Hot compressed refrigerant, at an estimated 90 °C and at most 32 bar, flows through this pipe from a flexible vibration absorber to a tee. From the tee's centre, with its run level, the tee's 18 mm socket is 10 mm deep and ends at 22 mm; the absorber stands upright 335 mm farther along and 37 mm to one side, with its mouth 37 mm below the tee's axis and a socket 20 mm deep. An access valve with a round saddle of 22 mm and a 6.4 mm spigot must stand upright on the pipe's level part, and the yearly need is 400.

Both ends go into brazing sockets, so each must stay straight and round. Copper tube of 18 × 1 mm suits the sockets and the torch, and carries 3.2 × 8.5 / 1 = 27 MPa in its plain wall.

The tube is bent at two diameters, 36 mm. The drop to the absorber measures 57 mm from the level axis to the pipe's end, so this bend leaves 21 mm straight for a 20 mm socket. At three diameters only 3 mm would remain.

A slight bend of 7.4° near the tee takes up the 37 mm offset. It leaves about 38 mm straight at that end, and one long straight run to the drop.

The access valve sits on this run, 90 mm past the slight bend, where its saddle finds a true cylinder. Its 6.5 mm hole is drilled in the top, and the saddle laps it by 7.7 mm along the pipe.

CAD program (FreeCAD, mm):

```python
"""Discharge pipe."""

import math

import FreeCAD as App
import Part
from FreeCAD import Vector

SOCKET = 10
DISCHARGE_D = 18
PIPE_WALL, PIPE_BEND, BRANCH_D = 1, 2, 6.5  # the bend's centre-line radius is in diameters
RUN_X = -277
RUN_Z = 727
TEE_Y = -218
TEE_GAP = 12
ABSORBER, ABSORBER_Z = (-240, 117), (440, 690)
DISCHARGE_PIPE = [
    Vector(RUN_X, TEE_Y + TEE_GAP, RUN_Z),
    Vector(RUN_X, TEE_Y + 52, RUN_Z),
    Vector(*ABSORBER, RUN_Z),
    Vector(*ABSORBER, ABSORBER_Z[1] - 2 * SOCKET),
]
SERVICE_PORT = DISCHARGE_PIPE[1] + (DISCHARGE_PIPE[2] - DISCHARGE_PIPE[1]).normalize() * 90


def centre_line(points, bend):
    """A wire through the points, with its corners rounded to the bend radius."""
    edges = []
    start = points[0]
    for before, corner, after in zip(points, points[1:], points[2:]):
        back = (before - corner).normalize()
        ahead = (after - corner).normalize()
        half = back.getAngle(ahead) / 2
        trim = bend / math.tan(half)
        middle = corner + (back + ahead).normalize() * (bend / math.sin(half) - bend)
        arc_start, arc_end = corner + back * trim, corner + ahead * trim
        edges.append(Part.LineSegment(start, arc_start).toShape())
        edges.append(Part.Arc(arc_start, middle, arc_end).toShape())
        start = arc_end
    edges.append(Part.LineSegment(start, points[-1]).toShape())
    return Part.Wire(edges)


def tube(route, d, bore, bend):
    """A tube along a route, about the route's first point."""
    points = [p - route[0] for p in route]
    first = (points[1] - points[0]).normalize()
    path = centre_line(points, bend)
    outer, inner = [
        path.makePipeShell([Part.Wire(Part.Circle(points[0], first, size / 2).toShape())], True, False)
        for size in (d, bore)
    ]
    return outer.cut(inner)


def pipe(route, d):
    return tube(route, d, d - 2 * PIPE_WALL, PIPE_BEND * d)


def branched(route, d, *branches):
    """A pipe with holes in its top for brazed branches; each is its place on the centre line and its diameter."""
    shape = pipe(route, d)
    for at, hole in branches:
        shape = shape.cut(Part.makeCylinder(hole / 2, d, at - route[0]))
    return shape


result = branched(DISCHARGE_PIPE, DISCHARGE_D, (SERVICE_PORT, BRANCH_D))
Part.show(result)
```
